Hook-on handles lift a 40 kg battery module at four points, and at each one the hook catches behind this part, which spans a pocket in a die-cast aluminium end cover; it takes 98 N as a rule, and 196 N upward or outward if only two handles carry. From the axis of the cover's M4 screw in the pocket's centre, the pocket is 25.7 mm wide with straight sides for 10 mm up and down, a seat crosses it from 3.8 mm below to 3.8 mm above the axis, and a ledge about 10 mm above takes the upward push over 1.7 mm of height. The hook needs 5 mm behind the lower edge, nothing, screw head included, may stand out more than 2.7 mm from the seat, and 120,000 a year go to garages and sheltered yards.

Casting this bar into the cover would leave an undercut behind it, so it is a separate plate, stamped from DC01 steel and powder coated.

It measures 24.8 x 19.5 mm. The width leaves nearly 0.5 mm on each side, and the height keeps it within the pocket's straight sides. Its lower edge overhangs the seat by nearly 6 mm, which gives the hook its grip.

The 2.66 mm thickness holds a 90 degree countersink, 9 mm across and 1.9 mm deep, with 0.76 mm of plain hole below, so the screw's head ends flush.

The worst case is 196 N outward at the lower edge, 9.75 mm from the screw. Across the hole the section modulus is at least 15.8 x 2.66^2 / 6 = 18.6 mm3, so the stress is 196 x 9.75 / 18.6 = 103 MPa, below the 140 MPa at which this soft steel may start to yield. Upward, the ledge is 0.2 mm away; the screw's share is to be tested.

The model, in FreeCAD:

```python
"""Lifting bridge."""

import FreeCAD as App
import Part
from FreeCAD import Vector

BRIDGE_SIZE, BRIDGE_T, BRIDGE_HOLE, BRIDGE_SINK = (24.8, 19.5), 2.66, 5.2, 9


def flat(size, radius, thickness):
    """A flat rectangle with round corners."""
    length, width = size
    piece = Part.makeBox(length, width, thickness, Vector(-length / 2, -width / 2, 0))
    corners = [e for e in piece.Edges if e.BoundBox.ZLength > thickness / 2]
    return piece.makeFillet(radius, corners)


bridge = flat(BRIDGE_SIZE, 1.5, BRIDGE_T)

# 90 degree countersink: the cone is as deep as its radius
sink = Part.makeCone(0, BRIDGE_SINK / 2, BRIDGE_SINK / 2, Vector(0, 0, BRIDGE_T - BRIDGE_SINK / 2))
hole = Part.makeCylinder(BRIDGE_HOLE / 2, BRIDGE_T + 2, Vector(0, 0, -1))
bridge = bridge.cut(hole).cut(sink)

result = bridge.removeSplitter()
Part.show(result)
```
